A screw terminal in a fuse holder clamps a conductor against a fixed copper tail. The part wanted here is the moving clamp round both: the screw pushes on the tail's front and thereby draws the clamp forward. The datum is the tail's rear face, on the screw's axis.

- The tail is 8 mm wide and 0.8 mm thick.
- Behind it comes a copper pin 1.5 mm thick and up to 8.6 mm wide, or a ferrule that needs an opening of 4 mm. In one terminal a blade 2.2 mm thick also lies between tail and screw.
- The screw is M5 x 0.8, tightened to 2 N m.
- The plastic pocket is 15.3 mm wide and 9.9 mm long, and ends 6.3 mm behind the datum. It must carry none of the clamping force.
- Inside the box the air is dry and up to 60 °C warm.
- Each box takes eight, so 240,000 a year.

At 2 N m an M5 screw pulls with about 2 / (0.2 x 0.005) = 2,000 N. A closed metal frame keeps that force out of the plastic. It needn't conduct, because the conductor lies directly on the copper tail, so steel will do.

I fold the frame from 2 mm strip, 9 mm long. One thickness would give the thread only 2.5 turns. The strip's ends therefore overlap to a double roof, drilled and tapped together, with five turns.

The window is 10.6 mm wide. Between its 1 mm bend radii the floor is flat for 8.6 mm, the width of the widest pin. Outside it measures 14.6 mm, which fits the pocket and stops the frame from turning with the screw. The window is 5.3 mm high: backed off, it leaves 4.3 mm for a ferrule, and tail, pin and blade together take 4.5 mm.

The steel is case-hardened for thread and floor, then zinc-plated. The floor bends most under the 2,000 N, and that has to be tested.

The model, in build123d:

```python
"""Terminal cage. The screw's tip bears on the tail, or on the blade in front of it, and draws the floor forward against the conductor behind the tail.

Origin: the middle of the window's floor. It lies behind the brief's datum by the thickness of the clamped conductor. Z points forward, to the screw's head.
"""

from build123d import *

CAGE_L = 9
CAGE_W = 10.6
CAGE_H = 5.3
CAGE_T = 2
CAGE_R = 1
CAGE_LAP = 0.05
SCREW = 5
LOW = (Align.CENTER, Align.CENTER, Align.MIN)
CUT = Mode.SUBTRACT


def rod(d, z0, z1, mode=Mode.ADD):
    with Locations((0, 0, min(z0, z1))):
        Cylinder(d / 2, abs(z1 - z0), align=LOW, mode=mode)


def strip(plane, points, radius, thickness, width):
    """A bent strip: its section swept along its middle line, which is rounded for the inner radius."""
    with BuildPart() as bent:
        with BuildLine(plane) as middle:
            FilletPolyline(*points, radius=radius + thickness / 2)
        with BuildSketch(Plane(middle.wire() @ 0, x_dir=plane.z_dir, z_dir=middle.wire() % 0)):
            Rectangle(width, thickness)
        sweep()
    return bent.part


def cage_line():
    """Middle line of the folded strip, from the middle of the window's floor; its ends lap to a double roof."""
    side, floor, inner = (CAGE_W + CAGE_T) / 2, -CAGE_T / 2, CAGE_H + CAGE_T / 2
    outer = inner + CAGE_T + CAGE_LAP
    return [(CAGE_W / 2 - CAGE_R, inner), (-side, inner), (-side, floor), (side, floor), (side, outer), (-CAGE_W / 2, outer)]


with BuildPart() as cage:
    add(strip(Plane.YZ, cage_line(), CAGE_R, CAGE_T, CAGE_L))
    rod(SCREW, CAGE_H / 2, CAGE_H + 3 * CAGE_T, CUT)

result = cage.part
```
